A tracked carrier tows from a ball at its rear. This part leads the pull into the hull, which is welded from 4 mm sheet.

Datums are the hull's rear face, the underside of its floor and its centreline. The hull's side walls have their outer faces 276 mm from the centreline. A tow plate, 130 wide and 12 thick, will lie on top of your part and be welded to the rear face, with its underside 60 mm above the floor's underside. The ball stands 75 mm behind the rear face, its centre 72 mm above the plate's underside.

The pull is 7 kN, straight back. Moving tracks pass 290 mm from the centreline on each side. Any open end gets a 3 mm cap. Expect mud and hosing. We build 60 a year.

A thin rear sheet can't take 7 kN in its middle, so the pull has to reach the floor and the side walls. The ball also sits 102 mm above the part's mid-height and twists it. A closed section suits both.

I saw a box tube, 40 deep, 60 high and 3 thick, in S355. The 60 puts its top under the tow plate and its foot level with the floor.

If only the side walls held it, bending would be 7,000 N × 544 / 4 = 952 N m on 6,920 mm³, or 138 MPa. The twist is 357 N m to each side, which adds about 28 MPa of shear. Both are well under 355.

The length is 546, so the beam with its two caps is as wide as the hull and stays 14 mm clear of each track. Straight saw cuts are all it needs before welding and coating.

CAD program (CadQuery, mm):

```python
"""Hitch beam.

The origin is the tube's centre: on the hull's centreline, 20 behind its rear face and 30 above the underside of its floor. z is up.
"""

import cadquery as cq

HULL_X = 276
BEAM_W, BEAM_H, BEAM_WALL = 40, 60, 3  # leads the tow into the hull's floor and side walls


def box_tube(length, w, h, wall):
    """A tube along x, w across y and h high."""
    bore = cq.Workplane("XY").box(length, w - 2 * wall, h - 2 * wall).edges("|X").fillet(1)
    return cq.Workplane("XY").box(length, w, h).edges("|X").fillet(wall + 1).cut(bore)


result = box_tube(2 * (HULL_X - BEAM_WALL), BEAM_W, BEAM_H, BEAM_WALL)
```
